Carries everything inside a caged toy quadcopter. Datum: body axis at the cover's seam, nose +y, mm.

- Four motors, 7 × 20, upright on radius 43.4 at 45° to the nose, front faces at z +10. Each pulls up 0.26 N and twists 3 mN·m stalled. They need cooling air and hidden leads to the board.
- Motor caps, 10.6 across, meet it at z −5.5. Their barbs catch at z −2.5, 6 outboard of the motor, and at z −1.5, 6.45 inboard.
- Cage: five 2.6 posts on radius 74.8, every 72° from the nose, in pockets 3.6 high centred at z −0.5. The cage is PP; air may be dry or humid.
- Board 28 × 38, underside z −4.6, holes 18 × 33 about y −1. Contacts drop through a 12 × 5 area at y −18.
- Cover, 34 × 43.5; its side straps catch at z −3.5. A tooth 4 wide hangs 3 down from its nose wall at x −4.5.
- Battery holder below z −8, screwed at (0, −24.5) and (±13.4, 19.5).
- Battery pack, 22 wide, slides into the holder through a mouth at the nose, its top at z −11.
- 100,000 a year.

One PA6 moulding joins all of these, so a knock that comes in at the cage posts meets no further joint before the motors. PA6 is tough and springy enough for the snap catches.

Five cage posts and four motors don't line up, so a ring of 42.8 mm mean radius links five legs to four pods. It is an angle in section, 5.5 mm high with a 1.1 mm web. The leg eyes are slots of 2.8 × 3.4 mm, which let nylon and PP change size unlike by 0.4 mm either way.

Each pod grips its motor between four crush ribs, 6.8 mm across the crests, under a 1 mm roof that takes the thrust. Vents in its sides pass air. The arms are channels open below, 3.8 mm wide, which hide the leads.

The box has 0.7 mm walls and posts for the board. Grooves run on up from the catch windows, so the mould needs no side cores.

The model, in CadQuery:

```python
"""Frame."""

import math
import cadquery as cq

DRAFT = 1.0
SHUT_OFF = 3  # the lean of edges along which the halves of a mould pass each other
PLAY = 0.1
INSIDE_R = 0.4  # where floors meet walls
SCREW_PILOT = 0.95
LEAD_IN = 0.3
BALL_R = 80
BALL_HALF_HEIGHT = 70
CELLS = 5
SEAM_STRUT = 2.7
SEAM_Z = 11.5
TRAY_FROM = 72
TRAY_FLOOR = 0.9
TRAY_DEPTH = SEAM_STRUT - TRAY_FLOOR
SCREW_CIRCLE_R = 74.8
POST_D = 2.6
DECK_Z = 59  # the deck is z 0, the cover's seam; this is its height above the cage's foot
WALL, BOX_WALL = 0.9, 0.7
BODY_W, BODY_L, BODY_R, BOX_DEPTH = 34, 43.5, 1.5, 8
RING_R, RING_W, RING_H = 42.8, 1.9, 5.5
RING_WEB, RING_LIP = 1.1, 1  # the ring is an angle: an upright web, and a lip that points inward
LEG_W, LEG_TIP_H, LEG_BLEND, EYE_D = 3.8, 2.9, 1, 4.8
EYE_SLOT_W, EYE_SLOT_L = POST_D + 2 * PLAY, 3.4  # slots along the legs centre the frame however it and the cage shrink
LEG_SLOT_W, LEG_SLOT_FROM, LEG_SLOT_TO = 2.2, 44, 71
EYE_Z = BALL_HALF_HEIGHT - SEAM_Z - DECK_Z  # the eyes' middle lies midway up the cage's pockets
NOSE, FIRST_ARM = 90, 45
MOTOR_CIRCLE_R = 43.4
ARM_W, ARM_TOP, ARM_DEPTH, ARM_R, ARM_FROM, ARM_BLEND = 5.4, 3.3, 4.3, 1.5, 17.5, 0.8
CHANNEL_W = 3.8
LAND_Y, LAND_L = 16.2, 7.4  # where each channel opens into the box
POD_D, POD_TOP_D, POD_TOP, POD_ROOF, POD_EDGE_R, POD_HOLE_D = 11, 10.4, 11, 1, 0.7, 5
POD_BORE_D, SEAT_D, SEAT_FROM, SEAT_RIB, SEAT_CREST = 9.2, 6.8, 3.5, 0.75, 0.3  # four crush ribs grip a 7 mm coreless motor
VENT_W, VENT_SILL, VENT_AT = 3, 4.4, 3.9
STRAP_W, STRAP_GAP, STRAP_TOP, STRAP_R = 8.4, 4.4, 3.8, 0.8  # the strap latches on pods and cover
POD_STRAP_IN, POD_STRAP_OUT, POD_STRAP_KNEE, POD_BAR_TOP = 5.55, 7, 1.8, -2.7
CATCH_X, CATCH_W, CATCH_SILL, CATCH_H = -6.45, 2.1, -1.7, 2.3  # the square window in each arm
EAR_Y = 24.5
EAR_D = 4.4
EAR_RECESS_D = 1.7
EAR_PILOT_DEPTH = 3.5
LUG_W, LUG_OUT, LUG_LAND = 3.8, 0.8, 0.8
FLOOR_WINDOW, WINDOW_R, SPRING_WINDOW, SPRING_WINDOW_Y = (19, 26), 1.5, (13.6, 5.2), -18
LIP_L, LIP_H = 20, 1.2
RAIL_PITCH, RAIL_FROM, RAIL_TO, RAIL_RAMP = 20.4, -11, 21.4, 7  # the rails over the battery pack, ramped from the mouth
NOSE_SCREW_PITCH, NOSE_SCREW_Y, NOSE_POST_TOP = 26.8, 19.5, -4.8  # the holder's screws on each side of its mouth
COVER_WALL = 0.6
COVER_BAR_TOP = -3.5
TOOTH_X, TOOTH_W, TOOTH_TIP_W, TOOTH_H = -4.5, 4, 3, 3  # one tooth on the nose, so that the cover fits one way only
HOLDER_W = 34.6
HOLDER_H = 16
HOLDER_WALL = 0.8
HOLDER_FLOOR = -BOX_DEPTH - HOLDER_H + WALL
DRAWER_H = 11.5
DRAWER_WALL = 0.6
PACK_H = DRAWER_H + DRAWER_WALL
RAIL_Z = HOLDER_FLOOR + PACK_H + 2 * PLAY
MOTOR_TOP = POD_TOP - POD_ROOF
BOARD_Y = -1
BOARD_Z = -4.6
BOARD_SCREWS = (18, 33)
BOARD_POST_D = 3


def tan(degrees):
    return math.tan(math.radians(degrees))


def tapered(outline, start, end, angle=DRAFT):
    """The outline drawn from height start to height end, narrowing by the draft angle."""
    prism = outline.extrude(abs(end - start), taper=angle)
    if end < start:
        prism = prism.mirror("XY")
    return prism.translate((0, 0, start))


def block(width, length, start, end, at=(0, 0), radius=0, angle=DRAFT, edge=0):
    """A drafted rectangular block, full size at height start. radius rounds its corners, and edge its far face."""
    outline = cq.Sketch().rect(width, length)
    if radius:
        outline = outline.vertices().fillet(radius)
    solid = tapered(cq.Workplane().placeSketch(outline), start, end, angle)
    if edge:
        solid = solid.faces(">Z" if end > start else "<Z").edges().fillet(edge)
    return solid.translate((at[0], at[1], 0))


def turned(*points):
    """A profile of (radius, height) points revolved about z."""
    return cq.Workplane("XZ").polyline(points).close().revolve(360, (0, 0, 0), (0, 1, 0))


def profiled(plane, width, *points):
    """A profile extruded equally to both sides of its plane."""
    return cq.Workplane(plane).polyline(points).close().extrude(width / 2, both=True)


def copies(part, places):
    """The part, repeated at each of the places."""
    return places.eachpoint(lambda place: part.val().moved(place))


def pilot_hole(mouth, bottom, d=SCREW_PILOT):
    """A cored hole with a lead-in at its mouth."""
    lead = math.copysign(LEAD_IN, bottom - mouth)
    return turned((0, mouth), (d / 2 + LEAD_IN / 2, mouth), (d / 2, mouth + lead), (d / 2, bottom), (0, bottom))


def arm_places(radius=0):
    return cq.Workplane().polarArray(radius, FIRST_ARM, 360, 4)


def board_screw_places():
    return cq.Workplane().pushPoints(
        [(x * BOARD_SCREWS[0] / 2, BOARD_Y + y * BOARD_SCREWS[1] / 2) for x in (-1, 1) for y in (-1, 1)]
    )


def nose_screw_places():
    return cq.Workplane().pushPoints([(x * NOSE_SCREW_PITCH / 2, NOSE_SCREW_Y) for x in (-1, 1)])


def arm_bar(width, top, radius, bottom, lean, draft=DRAFT):
    """A bar along +x from the box to the pod, round at its shoulders. lean is its draft under the deck."""
    half = width / 2
    side = [(half + bottom * tan(lean), bottom), *([(half, 0)] if lean > 0 else []), (half - top * tan(draft), top)]
    return (
        cq.Workplane("YZ")
        .workplane(offset=ARM_FROM)
        .polyline([*side, *[(-y, z) for y, z in reversed(side)]])
        .close()
        .extrude(MOTOR_CIRCLE_R - ARM_FROM)
        .edges("|X and >Z")
        .fillet(radius)
    )


def wire_channel():
    """The channel under an arm, less the lintel of the catch window."""
    channel = arm_bar(CHANNEL_W, ARM_TOP - BOX_WALL, ARM_R - BOX_WALL, -BOX_DEPTH - LIP_H, -DRAFT / 2)
    return channel.cut(
        block(CATCH_W + 2 * BOX_WALL, 2 * WALL, ARM_TOP, CATCH_SILL + CATCH_H, (MOTOR_CIRCLE_R + CATCH_X, -CHANNEL_W / 2))
    )


def board_bay():
    """The inside of the box. Round the mouth of each wire channel, its wall leans more."""
    grow, floor = 2 * POD_TOP * tan(DRAFT) - 2 * BOX_WALL, BOX_WALL - BOX_DEPTH
    foot = BODY_W / 2 - BOX_WALL + floor * tan(SHUT_OFF) - PLAY
    bay = block(BODY_W + grow, BODY_L + grow, POD_TOP, floor, radius=BODY_R - BOX_WALL + POD_TOP * tan(DRAFT), edge=INSIDE_R)
    corners = cq.Workplane().rarray(2 * foot + LAND_L, 2 * LAND_Y, 2, 2)
    return bay.cut(copies(block(LAND_L, LAND_L, floor, POD_TOP, angle=SHUT_OFF), corners))


def eye_slot(mouth, top):
    """The slot in a leg's eye for the cage's post, with a lead-in at its mouth."""
    return (
        cq.Workplane(origin=(0, 0, mouth))
        .slot2D(EYE_SLOT_L + LEAD_IN, EYE_SLOT_W + LEAD_IN)
        .workplane(offset=LEAD_IN)
        .slot2D(EYE_SLOT_L, EYE_SLOT_W)
        .workplane(offset=top - mouth - LEAD_IN)
        .slot2D(EYE_SLOT_L, EYE_SLOT_W)
        .loft(ruled=True)
    )


def brace():
    """The ring with its five legs, each ending in an eye for a cage post."""
    outer, step = RING_R + RING_W / 2, TRAY_FROM - 0.5
    plan = (
        cq.Sketch()
        .circle(outer)
        .parray(SCREW_CIRCLE_R / 2, 0, 360, CELLS)
        .rect(SCREW_CIRCLE_R, LEG_W)
        .clean()
        .reset()
        .vertices()
        .fillet(LEG_BLEND)
    )
    ring = tapered(cq.Workplane().placeSketch(plan), 0, -RING_H).rotate((0, 0, 0), (0, 0, 1), NOSE)
    inner, web = RING_R - RING_W / 2, outer - RING_WEB
    ring = ring.cut(
        turned(
            (0, 0),
            (0, -RING_H),
            (web + (RING_H - RING_LIP) * tan(DRAFT), -RING_H),
            (web, -RING_LIP),
            (inner + RING_LIP * tan(DRAFT), -RING_LIP),
            (inner, 0),
        )
    )
    eye_bottom = EYE_Z - TRAY_DEPTH
    ring = ring.cut(
        turned((outer + LEG_BLEND, -RING_H), (BALL_R, -RING_H), (BALL_R, eye_bottom), (step, eye_bottom), (step, -LEG_TIP_H))
    )
    leg_slot = block(
        LEG_SLOT_TO - LEG_SLOT_FROM, LEG_SLOT_W, -RING_H, -BOX_WALL, ((LEG_SLOT_FROM + LEG_SLOT_TO) / 2, 0), LEG_SLOT_W / 3
    )
    ring = ring.cut(copies(leg_slot, cq.Workplane().polarArray(0, NOSE, 360, CELLS)))
    eye = turned((0, eye_bottom), (EYE_D / 2, eye_bottom), (EYE_D / 2, EYE_Z + TRAY_DEPTH), (0, EYE_Z + TRAY_DEPTH))
    eye_places = cq.Workplane().polarArray(SCREW_CIRCLE_R, NOSE, 360, CELLS)
    return ring.union(copies(eye, eye_places)).cut(copies(eye_slot(eye_bottom, EYE_Z + TRAY_DEPTH), eye_places))


def strap_gap():
    """The gap between the legs of a pod's strap, open to the top."""
    grow = 2 * (STRAP_TOP - POD_BAR_TOP) * tan(DRAFT)
    return block(POD_STRAP_OUT + grow, STRAP_GAP + grow, STRAP_TOP, POD_BAR_TOP, (POD_STRAP_OUT - 1, 0))


def pod():
    """A motor pod, still solid, with the strap that holds its cap."""
    upper, lower = [
        block(POD_STRAP_OUT, STRAP_W, 0, end, (POD_STRAP_OUT / 2, 0), radius=STRAP_R) for end in (STRAP_TOP, -RING_H)
    ]
    run, rise = POD_STRAP_OUT - POD_STRAP_IN + 1, STRAP_TOP - POD_STRAP_KNEE
    slope = profiled(
        "XZ",
        2 * STRAP_W,
        (POD_STRAP_OUT + run, POD_STRAP_KNEE - rise),
        (POD_STRAP_OUT + run, POD_STRAP_KNEE + 2 * rise),
        (POD_STRAP_OUT - 2 * run, POD_STRAP_KNEE + 2 * rise),
    )
    strap = upper.union(lower).cut(slope).cut(strap_gap())
    body = turned(
        (0, -RING_H), (POD_D / 2 - RING_H * tan(DRAFT), -RING_H), (POD_D / 2, 0), (POD_TOP_D / 2, POD_TOP), (0, POD_TOP)
    )
    return body.faces(">Z").edges().fillet(POD_EDGE_R).union(strap)


def arm_with_pod():
    """An arm, blended into its pod along its sides and back."""
    back = MOTOR_CIRCLE_R - POD_D / 2
    seam = cq.selectors.BoxSelector((back, -ARM_W, PLAY - ARM_DEPTH), (back + 1, ARM_W, ARM_TOP + PLAY))
    return (
        arm_bar(ARM_W, ARM_TOP, ARM_R, -ARM_DEPTH, DRAFT)
        .union(pod().translate((MOTOR_CIRCLE_R, 0, 0)))
        .edges(seam)
        .fillet(ARM_BLEND)
    )


def pod_room():
    """The inside of a pod: its bore, less the motor's four ribs, and the notch for the cap's tab. Air passes between the ribs."""
    bore, crest, wall = POD_BORE_D / 2, SEAT_D / 2, POD_TOP_D / 2
    side = [(crest, SEAT_CREST / 2), (crest + SEAT_RIB, SEAT_CREST / 2 + SEAT_RIB), (wall, SEAT_RIB)]
    ramp = profiled(
        "XZ", 4 * SEAT_RIB, (crest - 1, -SEAT_FROM), (crest + SEAT_FROM, -SEAT_FROM), (crest - 1, SEAT_FROM + 2)
    )
    rib = (
        cq.Workplane()
        .polyline([*[(x, -y) for x, y in side], *reversed(side)])
        .close()
        .extrude(MOTOR_TOP)
        .intersect(block(POD_D, SEAT_RIB, MOTOR_TOP, 0, (crest, 0), angle=DRAFT / 2))
        .cut(ramp)
    )
    room = turned((0, -RING_H), (bore + (RING_H + MOTOR_TOP) * tan(DRAFT / 2), -RING_H), (bore, MOTOR_TOP), (0, MOTOR_TOP))
    room = room.cut(copies(rib, cq.Workplane().polarArray(0, 45, 360, 4)))
    grow = RING_H * tan(DRAFT)
    return room.union(block(POD_STRAP_IN + grow, STRAP_GAP + 2 * grow, -RING_H, 0, ((POD_STRAP_IN + grow) / 2, 0)))


def vent_grooves():
    """The round-bottomed groove on each side of a pod, which breaks through its wall as a vent."""
    half, rise = VENT_W / 2, POD_TOP + 1 - VENT_SILL
    lean = MOTOR_TOP * tan(SHUT_OFF)
    inside = profiled(
        "YZ", 2 * VENT_W, (-1, 0), (VENT_AT + lean, 0), (VENT_AT - lean, 2 * MOTOR_TOP), (-1, 2 * MOTOR_TOP)
    )
    return (
        cq.Workplane("XZ")
        .polyline(
            [
                (-half, VENT_SILL),
                (half, VENT_SILL),
                (half + rise * tan(SHUT_OFF), POD_TOP + 1),
                (-half - rise * tan(SHUT_OFF), POD_TOP + 1),
            ]
        )
        .close()
        .extrude(-POD_D / 2 - 1)
        .edges("|Y and <Z")
        .fillet(0.4 * VENT_W)
        .cut(inside)
        .mirror("XZ", union=True)
    )


def catch_groove():
    """The groove that opens the square window in an arm's wall, for the cap's second barb."""
    grow = (POD_TOP - CATCH_SILL) * tan(DRAFT / 2)  # it runs on above the window, so that no side core is needed
    return block(CATCH_W + 2 * grow, 2 + 2 * grow, POD_TOP, CATCH_SILL, (CATCH_X, -CHANNEL_W / 2 - 1 + PLAY), angle=DRAFT / 2)


def ear(start, end):
    """The screw boss on the tail wall of the body."""
    r, root = EAR_D / 2, (WALL - BODY_L) / 2
    plan = (
        cq.Workplane()
        .moveTo(-r, root)
        .lineTo(-r, -EAR_Y)
        .threePointArc((0, -EAR_Y - r), (r, -EAR_Y))
        .lineTo(r, root)
        .close()
    )
    return tapered(plan, start, end)


def cover_tooth(thickness, play=0):
    """The tooth that hangs from the cover's nose wall; with play, its notch in the frame."""
    root, tip = TOOTH_W / 2 + play, TOOTH_TIP_W / 2 + play
    tooth = profiled("XZ", thickness, (-root, 0), (-tip, -TOOTH_H - play), (tip, -TOOTH_H - play), (root, 0))
    return tooth.translate((TOOTH_X, (BODY_L - COVER_WALL) / 2, 0))


def make_frame():
    floor, side = BOX_WALL - BOX_DEPTH, BODY_W / 2
    frame = block(BODY_W, BODY_L, 0, -BOX_DEPTH, radius=BODY_R)
    frame = frame.union(brace())
    frame = frame.union(copies(arm_with_pod(), arm_places()))

    # The ear for the holder, lugs for the cover, lips that centre the holder and rails that guide the pack
    frame = frame.union(ear(0, -BOX_DEPTH))
    sides = cq.Workplane().polarArray(0, 0, 360, 2)
    lug_z = COVER_BAR_TOP + 2 * PLAY
    lug = profiled(
        "XZ",
        LUG_W,
        (side - WALL / 2, lug_z),
        (side + LUG_OUT, lug_z),
        (side + LUG_OUT, lug_z + LUG_LAND),
        (side - PLAY, 0),
        (side - WALL / 2, 0),
    )
    lip = block(BOX_WALL, LIP_L, -BOX_DEPTH, -BOX_DEPTH - LIP_H, (HOLDER_W / 2 - HOLDER_WALL - BOX_WALL / 2 - PLAY, 0))
    frame = frame.union(copies(lug, sides)).union(copies(lip, sides))
    rail = profiled(
        "YZ",
        BOX_WALL,
        (RAIL_FROM, -BOX_DEPTH),
        (RAIL_FROM + LEAD_IN, RAIL_Z),
        (RAIL_TO - RAIL_RAMP, RAIL_Z),
        (RAIL_TO, -BOX_DEPTH),
    )
    frame = frame.union(copies(rail, cq.Workplane().pushPoints([(-RAIL_PITCH / 2, 0), (RAIL_PITCH / 2, 0)])))

    # Rooms
    frame = frame.cut(board_bay())
    frame = frame.cut(copies(wire_channel(), arm_places()))
    for room in (pod_room(), vent_grooves(), catch_groove()):
        frame = frame.cut(copies(room, arm_places(MOTOR_CIRCLE_R)))
    frame = frame.cut(arm_places(MOTOR_CIRCLE_R).circle(POD_HOLE_D / 2).extrude(POD_TOP))
    frame = frame.cut(block(*FLOOR_WINDOW, -BOX_DEPTH, floor, radius=WINDOW_R))
    frame = frame.cut(block(*SPRING_WINDOW, -BOX_DEPTH, floor, (0, SPRING_WINDOW_Y), radius=WINDOW_R / 2))
    frame = frame.cut(cover_tooth(2 * WALL, 2 * PLAY))

    # Screw holes
    board_post = turned((0, floor), (BOARD_POST_D / 2 + PLAY, floor), (BOARD_POST_D / 2, BOARD_Z), (0, BOARD_Z))
    frame = frame.union(copies(board_post, board_screw_places()))
    frame = frame.cut(copies(pilot_hole(BOARD_Z, -BOX_DEPTH), board_screw_places()))
    nose_post = turned(
        (0, floor), (BOARD_POST_D / 2 + 2 * PLAY, floor), (BOARD_POST_D / 2 + PLAY, NOSE_POST_TOP), (0, NOSE_POST_TOP)
    )
    frame = frame.union(copies(nose_post, nose_screw_places()))
    frame = frame.cut(copies(pilot_hole(-BOX_DEPTH, NOSE_POST_TOP), nose_screw_places()))
    step, recess = EAR_PILOT_DEPTH - BOX_DEPTH, EAR_RECESS_D / 2
    frame = frame.cut(pilot_hole(-BOX_DEPTH, step).translate((0, -EAR_Y, 0)))
    return frame.cut(turned((0, 0), (0, step), (recess - PLAY, step), (recess, 0)).translate((0, -EAR_Y, 0)))


result = make_frame()
```
